A small laser scanner looks out over the front cover of a warehouse vehicle. It needs a visible, tidy seat that holds it square and fills the hole in the cover round it.

Heights are from the floor, the rest from the scanner's vertical axis. The scanner's body is 50 mm square with 6 mm corner radii, from 160 to 194 mm high, and weighs 140 g with its head. It has four M4 threads in its underside, 36 mm apart across the vehicle and 18 mm fore and aft. Three 10 mm plugs leave its rear face side by side, 12 mm apart, 14 mm above its underside. A steel stand below ends at 154 mm, and screws come up through it. The cover's top is at 189 mm and has a 66 mm square hole with 6 mm corners.

Loads are knocks only. 200 a year.

The seat is a block with a pocket. Its floor is 6 mm thick, which fills the step from the stand at 154 mm to the scanner at 160 mm. Its rim ends at 189 mm, level with the cover, so the block is 35 mm high and the scanner stands 5 mm proud.

Outside it is 64 mm square, leaving a 1 mm gap to the cover all round. The pocket is 50.4 mm square, so the scanner drops in with 0.2 mm a side and can turn in it by about 0.6° at most. Nothing but the screws squares the block to the stand: their play in the stand's 4.5 mm holes, 0.25 mm at 20 mm from the axis, lets scanner and block turn by about 0.7° either way. So the scanner's heading must be measured on the vehicle once the screws are tight, and corrected in the software. The walls come out at 6.8 mm.

At 200 a year, milling from 6061 gives that fit and a clean rim without a tool. The pocket's corners are 5.5 mm in radius, so a 10 mm cutter can make them. The plugs span 34 mm, so the rear wall has a 38 mm slot, open at the top, through which they pass as the scanner goes in. Four 4.5 mm holes in the floor let the M4 screws through.

The part in CadQuery (millimetres):

```python
"""Lidar base. Its underside is at z = 0, 154 mm above the floor; the scanner's axis is at x = y = 0, and +y points to the vehicle's rear."""

import cadquery as cq

CLEAR = {3: 3.4, 4: 4.5, 5: 5.5, 6: 6.6, 8: 9, 10: 11}
SHELF_Z = 189
LIDAR_W = 50
LIDAR_BASE_W = 64
LIDAR_Z, LIDAR_FLOOR, LIDAR_PITCH, LIDAR_SLOT, LIDAR_PLAY = 160, 6, 36, 38, 0.4

height = SHELF_Z - LIDAR_Z + LIDAR_FLOOR
pocket = (
    cq.Workplane("XY", origin=(0, 0, LIDAR_FLOOR))
    .rect(LIDAR_W + LIDAR_PLAY, LIDAR_W + LIDAR_PLAY)
    .extrude(height)
    .edges("|Z")
    .fillet(5.5)
)
slot = cq.Workplane("XY", origin=(0, 0, LIDAR_FLOOR)).box(
    LIDAR_SLOT, LIDAR_BASE_W, height, centered=(True, False, False)
)  # for the plugs

base = (
    cq.Workplane("XY")
    .rect(LIDAR_BASE_W, LIDAR_BASE_W)
    .extrude(height)
    .edges("|Z")
    .fillet(6)
    .cut(pocket)
    .cut(slot)
    .rarray(LIDAR_PITCH, LIDAR_PITCH / 2, 2, 2)
    .circle(CLEAR[4] / 2)
    .cutThruAll()
)

result = base
```
